Patients on a therapy couch get a loose round cushion to support the head or a limb. Its foam is 234 mm in diameter and 68 mm high, with the upper edge rounded to 11 mm. A separate disc, 236 mm in diameter, closes the bottom. Design the skin for the top and side: it lies against the patient, is wiped down every day, bears only the weight of a head or limb, and must follow the foam as it gives. The clinic-furniture maker needs 200 a year.

A seam where the patient lies would press on the skin and hold dirt. So the top is one piece that reaches over the rounding, and the side is a separate band, sewn on below it. At the bottom edge, the band is sewn to the disc.

I use 1 mm leather. It stretches by hand over the rounded edge and still bends with the foam. How well its finish stands daily disinfectant has to be tested.

Over the foam, the cover measures 236 mm across and 69 mm high, so its edge meets the disc's edge. The outer rounding is 12 mm, the foam's 11 mm plus the skin.

From the middle of the top to the bottom edge, the leather runs 106 + 19 + 57 = 182 mm, but the radius there is only 118 mm. In one piece, flat leather would have to stretch by 54%, or lie in folds. So the cover is divided 12 mm below the top, where the rounding ends. The top piece needs only 125 / 118, or 6% of stretch, and a band 57 mm high and about 740 mm round makes the side, closed by one upright seam. These seams are off the top, but they can hold dirt and have to be wiped out too.

The model shows finished sizes, with the sewn pieces as one body and a shallow groove along the upper and the upright seam. Each sewn edge is cut 10 mm longer; at the bottom this is turned in over the disc and stitched through it. A third of the bottom seam, about 250 mm, stays open until the foam has been squeezed in, and is then sewn by hand. For 200 a year this needs only cutting templates, a sewing machine and a hand needle.

The model, in CadQuery:

```python
"""Cushion cover."""

import cadquery as cq

COVER_T = 1
CUSHION_D = 236
CUSHION_H = 70
CUSHION_EDGE = 12
SEAM_Z = CUSHION_H - COVER_T - CUSHION_EDGE  # the top piece ends here, and the side band begins
SEAM_W, SEAM_DEEP = 1, 0.5  # grooves that mark the seams; the upright one is half as deep


def puck(inset=0, sink=0):
    return (
        cq.Workplane("XY")
        .workplane(offset=-sink)
        .circle(CUSHION_D / 2 - inset)
        .extrude(CUSHION_H - COVER_T - inset + sink)
        .faces(">Z")
        .edges()
        .fillet(CUSHION_EDGE - inset)
    )


# the seam below the rounding, and the upright one that closes the band
seam = (
    cq.Workplane("XY")
    .workplane(offset=SEAM_Z - SEAM_W / 2)
    .circle((CUSHION_D + 1) / 2)
    .circle(CUSHION_D / 2 - SEAM_DEEP)
    .extrude(SEAM_W)
)
upright_seam = cq.Workplane("XY", origin=(-CUSHION_D / 2, 0, 0)).box(SEAM_DEEP, SEAM_W, 2 * SEAM_Z)

result = puck().cut(puck(COVER_T, 1)).cut(seam).cut(upright_seam)
```
